- Partition in a drone's spray atomiser: dry motor above, wet chamber below. It also has to cool the motor.
- Datum: its upper face, on the spindle's axis.
- Motor: 40 mm diameter, 500 W, held from below by two M3 screws 30 mm apart, each with a nylon sealing washer under its head, 7 mm wide and 0.5 mm thick. Its 8 mm spindle runs down through the chamber at up to 15,000 rpm.
- Spindle seal: 8 × 16 × 4 mm.
- The chamber's bore is at least 51.1 mm. A ledge 4.6 mm below the datum carries a flat ring, 48.2 to 50.8 mm and 2 mm thick, to be squeezed to 1.6 mm. The stalk above presses down on the outer rim.
- Up to 8 L/min enters from the side, 14 mm below the datum. The chamber's throat begins 33.5 mm down.
- Crop chemicals.
- 2,000 a year.

Cooling decides the material. Plastic would keep the heat in the motor; 6061-T6 passes it to the liquid. Even 100 W of loss warms 0.133 kg/s of water by only 0.2 K.

Every surface but the two screw holes lies round one axis, so it is turned from bar and anodised against the chemicals.

- The flange is 50.6 mm across and 3 mm thick. With the ring at 1.6 mm it fills the 4.6 mm between ledge and stalk, so no screws are needed to hold it.
- A pocket 16 mm wide and 4 mm deep in the upper face takes the spindle seal.
- A 13 mm tube reaches down to 22 mm. The incoming jet strikes it rather than the spindle, and it adds cooled surface. It ends 11.5 mm above the throat.
- The tube's 9 mm bore clears the spindle by 0.5 mm all round.
- Two 3.2 mm holes take the motor's screws. They open into the wet chamber, so the sealing washers must lie flat on the flange; they clear the 21 mm boss by 1 mm.

The model, in FreeCAD:

```python
"""Motor seat. The lid of the wet chamber; the jet strikes its tube and takes the motor's heat away. Its top is z = 0."""

import FreeCAD as App
import Part
from FreeCAD import Vector

SIDES = (1, -1)
seat_screw_x = 15
spindle_d, spindle_seal = 8, (16, 4)


def revolved(profile):
    """A body of revolution about z from (radius, z) points."""
    points = [Vector(r, 0, z) for r, z in profile]
    face = Part.Face(Part.makePolygon(points + points[:1]))
    return face.revolve(Vector(0, 0, 0), Vector(0, 0, 1), 360)


DOWN = Vector(0, 0, -1)

seat_t = 3
seat_profile = [(25.3, 0), (25.3, -seat_t), (10.5, -seat_t), (10.5, -7), (6.5, -7), (6.5, -22), (spindle_d / 2 + 0.5, -22), (spindle_d / 2 + 0.5, -spindle_seal[1]),
                (spindle_seal[0] / 2, -spindle_seal[1]), (spindle_seal[0] / 2, -0.4), (spindle_seal[0] / 2 + 0.4, 0)]
seat_holes = [Part.makeCylinder(3.2 / 2, seat_t + 1, Vector(s * seat_screw_x, 0, 0), DOWN) for s in SIDES]

seat = revolved(seat_profile).cut(seat_holes)

result = seat
Part.show(result)
```
